- Function: carry a worm inside a tool's gearbox and turn it by a hand crank outside. 200 a year.
- Datum: the middle of the box, along the shaft.
- Box: two sides whose outer faces are 49 mm from the datum. Each has a plain bush of 12 mm bore, centred 44 mm from the datum.
- Worm: 12 mm bore, at the middle, with a cross hole for a 4 mm spring pin at 29 mm on the crank's side. It takes the end thrust on the bushes itself.
- Crank: 12 mm bore, its hub from 51 to 73 mm, with a cross hole for the same pin at 62 mm.
- Loads: 4.9 N·m from the crank; the teeth bend the shaft by up to 25 N·m at its middle.
- It is slid in from the crank's side, through both bushes and the worm.

A shaft of one diameter is enough here, since worm and crank are pinned and the worm looks after its own thrust. I cut it from bright C45 bar to h9, which is sold slightly under 12 mm. It runs in the bushes as it comes, without turning or grinding its outside.

At the middle, 25 N·m on a 12 mm section makes about 150 MPa, which C45 carries. The cross hole for the worm's pin lies at 29 mm, where the bending has dropped to about a third.

The length is 122 mm: flush with the box on the far side, where nothing should stick out, and flush with the crank's hub on the other. The ends are faced and chamfered by 0.5 mm so that it slides through the bushes without scoring them. Both 4 mm holes are drilled in the same direction, in one clamping, and deburred, since the one at 29 mm passes through the bush on the crank's side as the shaft goes in. Then it is blackened.

The part in OpenSCAD (millimetres):

```openscad
// Worm shaft.

$fn = 96;

SLIP = 0.03;  // comes off pins and pilots
LEAD_IN = 0.5;
BOX_INSIDE = 82;
BOX_SIDE_T = 8;
WORM_SHAFT_D = 12;
CROSS_PIN = 4;
WORM_PIN_AT = 29;
CRANK_HUB = 22;
CRANK_GAP = 2;

BOX_HALF = BOX_INSIDE / 2 + BOX_SIDE_T;
CRANK_Z = BOX_HALF + CRANK_GAP;
CROSS_PINS = [WORM_PIN_AT, CRANK_Z + CRANK_HUB / 2];

d = WORM_SHAFT_D - SLIP;
end = CRANK_Z + CRANK_HUB;
eps = 0.1;

difference() {
    rotate_extrude()
        polygon([
            [0, -BOX_HALF],
            [d / 2 - LEAD_IN, -BOX_HALF],
            [d / 2, -BOX_HALF + LEAD_IN],
            [d / 2, end - LEAD_IN],
            [d / 2 - LEAD_IN, end],
            [0, end]
        ]);

    for (z = CROSS_PINS)
        translate([0, 0, z])
            rotate([0, 90, 0])
                cylinder(d = CROSS_PIN, h = d + 2 * eps, center = true);
}
```
